Ten countersunk M3 screws sit round the collar of a robot arm's joint, in full view of the audience. Design something that hides them and keeps dust out of the joint line, yet lets a fitter get at them in seconds. Twelve a year.

Measure from the collar's mouth. The collar is 88 mm across, but its last 9.5 mm are turned down to 86. Each arm has two such collars. One has over 30 mm of the 88 behind that seat; on the other, a fixed housing crosses behind and leaves as little as 1.3 mm. The flange in its mouth has a rim of the same 86 that stands out another 2 mm. The screws are 5.3 mm back from the mouth, flush with the 86 surface. Beyond the flange's rim there is a 2 mm gap, then a housing 90 across that turns against it and must not be touched. Its first 16 mm are plain.

Your part can be slipped over the link before the joint is closed. Indoors, black, some hand grease.

A cover that must go on and off in seconds, over a plain round seat, can hold by its own stretch. So this is a rubber band with no fastener, cut to width from extruded sleeve. NBR stands grease from hands and from the joint.

The bore is 84 mm, 2 mm under the seat. Stretched by 2.4 %, it grips the collar without creeping, and can still be rolled off its seat to bare the screws. On the long collar it goes back over the 88 mm shoulder. On the short one there is no room for it behind, so it goes forward onto the plain part of the 90 mm housing, stretched by 7.1 %. That is done only with the arm's power off, and the band must be back in its seat before the arm moves.

It is 11.5 mm wide: 9.5 mm on the collar and 2 mm on the flange's rim. That covers the screws and the joint line, fills the seat up to its shoulder, and stops 2 mm short of the turning housing.

At 2.5 mm thick it stands nearly 1.5 mm proud of the collar, so it reads as a deliberate black ring and gives a fingernail something to catch.

CAD program (CadQuery, mm):

```python
"""Wide joint band."""

import cadquery as cq

BAND_W = 9.5
BAND_T = 2.5
SOCKET_D = 88


def ring(d, bore, z0, z1):
    return (
        cq.Workplane("XY", origin=(0, 0, z0))
        .circle(d / 2)
        .circle(bore / 2)
        .extrude(z1 - z0)
    )


band = ring(SOCKET_D + 1, SOCKET_D + 1 - 2 * BAND_T, -BAND_W, 2)  # 2 under its seat, so that it grips

result = band
```
